We need 150 caps a year to close the rear of a tailstock housing, take the thrust of the quill's spring and stop the quill at both ends of its stroke. All lengths count outwards from the housing's end face, which extends 21.5 mm to the front of the quill's axis, 28.5 mm to the rear, 20 mm up and 40 mm down: the 25 mm quill ends 12 mm inside it when forward and must stop after drawing back 15 mm, and a 16 mm spring runs from the quill to a screwed adjuster, M20x1, with a body 7 mm long whose leading 2 mm are 18.5 mm across. That adjuster must stop 4 mm out and unscrew by 22 mm from there, carrying up to 120 N, while a 24 mm washer on the quill's draw rod lands on the cap's outer end with 85 N; the surroundings are full of grinding dust.

The length follows from the adjuster: 4 mm to its stop, 7 mm of body and 22 mm of travel make 33 mm.

The quill has to stop 3 mm outside the housing, so its end enters a recess 26 mm wide and 3 mm deep and lands on the floor. A 17 mm hole lets the spring through and leaves a narrow shoulder on which the adjuster stops. The M20x1 thread ends 1.5 mm before that shoulder; the adjuster's 18.5 mm nose passes the 19 mm core there.

At the outer end the 24 mm washer overlaps the thread by 2 mm all round. The sleeve is 36 mm across.

The flange, 43 x 40 mm, sits flush with the housing's front and top. Two M5 screws in opposite corners share the spring's 120 N, 60 N each. Scallops of 6 mm radius clear their heads and still leave 5.6 mm of wall beside the thread.

With such loads, free-cutting steel is strong enough and threads cleanly. The cap is turned from bar, its flange milled, and blackened.

CAD program (OpenSCAD, mm):

```openscad
// Spring cap.

$fn = 96;

CLEAR_M5 = 5.5;
AXIS_Y = 21.5;
TOP = 20;
BORE = 25;
CAP_W = 2 * AXIS_Y;
CAP_H = 2 * TOP;
CAP_T = 11;
SLEEVE_D = 36;
CAP_L = 33;
SLEEVE_CHAMFER = 0.8;
CAP_SCREWS = [for (s = [-1, 1]) [s * 15.5, -s * 15]];
SCALLOP_R = 6;
EAR_T = 6.5;
CAP_FLOOR = 4;  // stops the adjuster at the highest force
CAP_RECESS = [BORE + 1, 3];  // takes the quill's end and stops it
ADJUST_D = 20;
ADJUST_PITCH = 1;
ADJUST_CORE = [ADJUST_D - ADJUST_PITCH, CAP_L - CAP_FLOOR];
ADJUST_TAP = [ADJUST_D, ADJUST_CORE[1] - 1.5 * ADJUST_PITCH];
SPRING_D = 16;
QUILL_POCKET_D = SPRING_D + 1;
eps = 0.01;

// Stepped holes along z, each step [diameter, depth], into the face that looks up (face = 1) or down (face = -1).
module holes(places, face, steps) {
    for (place = places, step = steps)
        translate(place)
            mirror([0, 0, face > 0 ? 1 : 0])
                translate([0, 0, -eps])
                    cylinder(d = step[0], h = step[1] + eps);
}

// A rectangle from corner to corner.
module span(u0, v0, u1, v1) {
    polygon([[u0, v0], [u1, v0], [u1, v1], [u0, v1]]);
}

// A cylinder from z0 to z1 with both edges chamfered.
module drum(z0, z1, d, edge) {
    r = d / 2;
    rotate_extrude()
        polygon([
            [0, z0], [r - edge, z0], [r, z0 + edge],
            [r, z1 - edge], [r - edge, z1], [0, z1]
        ]);
}

// Room for the screw heads and their key, open to the flange's corners.
module cap_scallops() {
    for (at = CAP_SCREWS) {
        sy = sign(at[0]);
        sz = sign(at[1]);
        offset(r = SCALLOP_R)
            offset(delta = -SCALLOP_R)
                span(at[0] - sy * SCALLOP_R, at[1] - sz * SCALLOP_R, sy * CAP_W, sz * CAP_H);
    }
}

// The cap's axis is drawn along z, then laid along x.
module cap() {
    rotate([90, 0, 90])
        difference() {
            union() {
                translate([-CAP_W / 2, -CAP_H / 2, -CAP_T])
                    cube([CAP_W, CAP_H, CAP_T]);
                drum(-CAP_L, 0, SLEEVE_D, SLEEVE_CHAMFER);
            }
            translate([0, 0, -EAR_T - CAP_L])
                linear_extrude(CAP_L)
                    cap_scallops();
            holes([[0, 0, -CAP_L]], -1, [ADJUST_TAP, ADJUST_CORE, [QUILL_POCKET_D, CAP_L + eps]]);
            holes([[0, 0, 0]], 1, [CAP_RECESS]);
            holes([for (at = CAP_SCREWS) [at[0], at[1], 0]], 1, [[CLEAR_M5, EAR_T + eps]]);
        }
}

cap();
```
